The crossed jaws of a drone's cargo hook turn on this pin, which also carries a guide plate behind them and takes the lower end of the spring that opens them. From the front face of the jaws, the two together fill 6.2 mm and the guide's boss and plate follow to 11.7 mm, both bored for a 4 mm pin, and the spring, of 0.45 mm wire, hooks on at 17.1 mm. The jaws shear the pin between them with up to 250 N, the spring pulls with about 4 N, nothing may work loose outdoors under vibration, and 50 are needed a year.

Everything sits in a row on one axis, so this is a turned part. Free-cutting brass machines cleanly and is strong enough: 250 N over the 12.6 mm² of a 4 mm pin is 20 MPa in shear.

An 8 mm head, 2.5 mm thick, stops the pin at the front of the jaws. Behind it the grip is 11.8 mm long, 0.1 mm more than the stack, so the jaws stay free to turn. A groove 0.7 mm wide and 3.2 mm in diameter then takes an E-clip, which can be removed for cleaning.

The pin runs on to 19 mm behind the head. At 17.1 mm a second groove, 0.9 mm wide and 3 mm in diameter, keeps the 0.45 mm spring hook in its place. It lies beyond the clip, where only the spring's few newtons act. Both ends are chamfered.

CAD program (CadQuery, mm):

```python
"""Centre pin."""

import cadquery as cq

HOOK_BODY = (17, 13)
HOOK_PIN = 4
JAW_T = 3
JAW_GAP = 0.2
GUIDE_T = 2
SPRING_Y = 14


def half_section(points):
    """The half section (r, z) of a turned piece."""
    return cq.Workplane("XZ").polyline(points).close()


def clip_pin_profile(d, head, grip, groove, clip, tail):
    """A headed pin from z = 0 down, with an E-clip's groove under its grip."""
    low = -grip - clip - 0.1
    return [(head[0] / 2 - 0.3, head[1]), (head[0] / 2, head[1] - 0.3), (head[0] / 2, 0), (d / 2, 0), (d / 2, -grip), (groove / 2, -grip), (groove / 2, low), (d / 2, low),
            (d / 2, low - tail + 0.4), (d / 2 - 0.4, low - tail)]


def clip_pin(profile):
    return half_section([(0, profile[0][1]), *profile, (0, profile[-1][1])]).revolve(360, (0, 0, 0), (0, 1, 0))


JAW_SIDE = JAW_T + JAW_GAP / 2
HOOK_HEAD, HOOK_CLIP = (8, 2.5), (3.2, 0.6)
GUIDE_BACK = HOOK_BODY[1] / 2 + 0.1 + GUIDE_T
CENTRE_GRIP = JAW_SIDE + GUIDE_BACK + 0.1
CENTRE_PIN_PROFILE = clip_pin_profile(HOOK_PIN, HOOK_HEAD, CENTRE_GRIP, *HOOK_CLIP, 6.5)
SPRING_GROOVE = (-JAW_SIDE - SPRING_Y, 0.9, 3)  # place, width, diameter

z, width, d = SPRING_GROOVE
spring_groove = half_section(
    [(d / 2, z - width / 2), (HOOK_PIN, z - width / 2), (HOOK_PIN, z + width / 2), (d / 2, z + width / 2)]
).revolve(360, (0, 0, 0), (0, 1, 0))

result = clip_pin(CENTRE_PIN_PROFILE).cut(spring_groove)
```
